A cargo carrier is dragged by M12 eye bolts screwed in from outside through its 45° end slope, a 3 mm steel sheet with a 13.5 mm hole. Behind the sheet something must hold the thread and pass the pull into the hull: 1,450 N, level, so 45° off the eye's axis, acting 26 mm above its collar's seat. Measured from the eye's axis on the slope's inner face, the flat ends at a bend 20.5 mm up the slope, and the hull's side plate stands 27 mm to the left or the right, depending on the corner; the eye's shank is 20.5 mm long, the place is wet at times, and 800 are needed a year.

The pull splits into 1,025 N along the eye and as much across it, which bends the shank by 1,025 x 26 = 26.7 N m. That wants a deep thread and a broad seat. I use a block of S235 plate 12 mm thick, so the thread is one diameter long, and tap it right through. The shank passes 3 mm of sheet and 12 mm of plate and still stands 5.5 mm out, so every turn of the thread is used.

The plate is 54 mm wide with the hole in the middle. One edge therefore always meets the side plate 27 mm away, on left and right corners alike, and can be welded to it as well as to the slope. Up the slope it ends 18 mm from the hole, one and a half diameters, and clears the bend. Down the slope it runs on for 32 mm. It is laser-cut, then drilled and tapped.

CAD program (CadQuery, mm):

```python
"""Tow plate. The origin is its tapped hole."""

import cadquery as cq

HULL_W = 660
HULL_T = 3
WALL_X = HULL_W / 2
INNER_X = WALL_X - HULL_T
TOW_EYE = (300, -23)
TOW_THREAD = 12
TOW_PLATE, TOW_PLATE_EDGE = (2 * (INNER_X - TOW_EYE[0]), 50, 12), 1.5 * TOW_THREAD  # carries an eye's pull into slope and side plate

plate = (
    cq.Workplane("XY")
    .center(0, TOW_PLATE_EDGE - TOW_PLATE[1] / 2)
    .box(*TOW_PLATE, centered=(True, True, False))
    .edges("|Z")
    .fillet(3)
    .faces(">Z")
    .workplane(origin=(0, 0, 0))
    .hole(TOW_THREAD)
)

result = plate
```
